This piece holds the left end of a balance bike's rear axle up to the seat tube. Take the axle's middle as datum.

- At the back it joins the inner face of a 3 mm steel dropout, 55 mm to the left. The joint starts 10 mm ahead of the axle and 23.5 mm above it, has 10 mm of lap, and runs forward and up at 23°.
- At the front it meets a 28 mm steel seat tube on the bike's centre plane, 181 mm along that same slope. The seat tube stands 6° off square to the slope.
- Between them turns a tyre 250 mm across and 45 mm wide. Leave 12 mm.

When the bike drops off a kerb, the piece is pushed end to end with about 1.1 kN. Keep 1.5 in hand against yield. We need 30,000 a year, and they will stand in the rain.

The tyre decides the shape: a straight tube from dropout to seat tube would run into it. The stay therefore runs forward beside the wheel, turns in at a knee 128 mm along and 46 mm out, and is coped to the 28 mm seat tube.

That bow costs strength. Its middle stands about 27 mm off the line of force, so 1.1 kN bends it with some 30 N·m. In 16 x 1.2 mm tube that gives about 160 MPa, plus 20 MPa of direct compression. S235 would have a margin of only 1.3; S355 has nearly 2 and still welds well.

The last 12 mm are pressed flat, 2.4 mm thick and 24 mm wide, so that the end laps on the dropout with long weld edges. A slight bend 36 mm along sets the flat parallel to the plate. The bend radius is 40 mm, 2.5 diameters, for cold bending. It is painted with the frame.

CAD program (FreeCAD, mm):

```python
"""Left upper stay.

The origin is on the bike's centre plane, 10 mm ahead of the axle's middle and 23.5 mm above it.
-Y runs forward and up along the 23 degree slope, and +X points to the left.
"""

import math
import FreeCAD as App
import Part
from FreeCAD import Vector

TYRE_D, WHEELBASE = 250, 500
SEAT_ANGLE, SEAT_FOOT = 73, (0, 44, 124)
REAR_SPACING = 110
SEAT_TUBE_D = 28
STAY_D, STAY_WALL, STAY_BEND_R, STAY_FLAT = 16, 1.2, 40, 12  # the pressed ends flare over 1.2 diameters only
UPPER_STAY_END, UPPER_STAY_SLOPE, UPPER_STAY_KNEE = (-10, 23.5), 23, (46, 128)
STAY_SET = 36
REAR = App.Placement(Vector(0, WHEELBASE / 2, TYRE_D / 2), App.Rotation())
SEAT = App.Placement(Vector(*SEAT_FOOT), App.Rotation(Vector(1, 0, 0), SEAT_ANGLE - 90))
UPPER_STAYS = REAR * App.Placement(Vector(0, *UPPER_STAY_END), App.Rotation(Vector(1, 0, 0), -UPPER_STAY_SLOPE))
STAY_X = REAR_SPACING / 2 - STAY_WALL


def flat_width(d, wall):
    return math.pi * (d - wall) / 2 + wall


def rounded_rect(width, height, radius):
    x, y = width / 2 - radius, height / 2 - radius
    arcs = [
        Part.makeCircle(radius, Vector(cx, cy, 0), Vector(0, 0, 1), 90 * i, 90 * i + 90)
        for i, (cx, cy) in enumerate([(x, y), (-x, y), (-x, -y), (x, -y)])
    ]
    edges = []
    for arc, following in zip(arcs, arcs[1:] + arcs[:1]):
        edges += [arc, Part.makeLine(arc.Vertexes[-1].Point, following.Vertexes[0].Point)]
    return Part.Wire(edges)


def rounded_path(points, radius):
    """A wire along the points, with an arc at each corner."""
    edges, last = [], points[0]
    for before, corner, after in zip(points, points[1:], points[2:]):
        back, ahead = (before - corner).normalize(), (after - corner).normalize()
        half = back.getAngle(ahead) / 2
        setback = radius / math.tan(half)
        arc_start, arc_end = corner + back * setback, corner + ahead * setback
        middle = corner + (back + ahead).normalize() * (radius / math.sin(half) - radius)
        edges.append(Part.LineSegment(last, arc_start).toShape())
        edges.append(Part.Arc(arc_start, middle, arc_end).toShape())
        last = arc_end
    edges.append(Part.LineSegment(last, points[-1]).toShape())
    return Part.Wire(edges)


def bent_tube(path, radius, d, wall, flat):
    """A tube along a path of corners that sets off along -Y; flat is the length of its start that is pressed shut."""
    start, wide, round_from = path[0], flat_width(d, wall), flat + 1.2 * d

    def section(wire, depth):
        """Stand a wire drawn in XY across the tube, at a depth from its start."""
        wire.Placement = App.Placement(start + Vector(0, -depth, 0), App.Rotation(Vector(1, 0, 0), 90))
        return wire

    def pipe(r):
        profile = section(Part.Wire([Part.makeCircle(r)]), round_from)
        return line.makePipeShell([profile], True, False)

    round_start = start + Vector(0, -round_from, 0)
    line = rounded_path([round_start, *path[1:]], radius)
    tube = pipe(d / 2).cut(pipe(d / 2 - wall))

    end = Part.Face(section(rounded_rect(2 * wall, wide, 0.1), 0))
    tube = tube.fuse(end.extrude(Vector(0, -flat, 0)))

    def flare(inset):
        pressed = rounded_rect(max(2 * (wall - inset), 0.3), wide - 2 * inset, 0.1)
        full = rounded_rect(d - 2 * inset, d - 2 * inset, d / 2 - inset - 0.1)
        return Part.makeLoft([section(pressed, flat + inset / 3), section(full, round_from)], True, True)

    return tube.fuse(flare(0)).cut(flare(wall))


UPPER_STAY_MATE = UPPER_STAYS.inverse() * SEAT


def upper_stay_path():
    knee = Vector(UPPER_STAY_KNEE[0], -UPPER_STAY_KNEE[1], 0)
    origin, axis = UPPER_STAY_MATE.Base, UPPER_STAY_MATE.Rotation.multVec(Vector(0, 0, 1))
    seat = origin - axis * (origin.z / axis.z)
    return [Vector(STAY_X, 0, 0), Vector(STAY_X, -STAY_SET, 0), knee, seat + (knee - seat).normalize() * 9]


# The end is cut to fit on the seat tube
seat_tube = Part.makeCylinder(SEAT_TUBE_D / 2, 1000)
seat_tube.Placement = UPPER_STAY_MATE * App.Placement(Vector(0, 0, -500), App.Rotation())

result = bent_tube(upper_stay_path(), STAY_BEND_R, STAY_D, STAY_WALL, STAY_FLAT).cut(seat_tube)
Part.show(result)
```
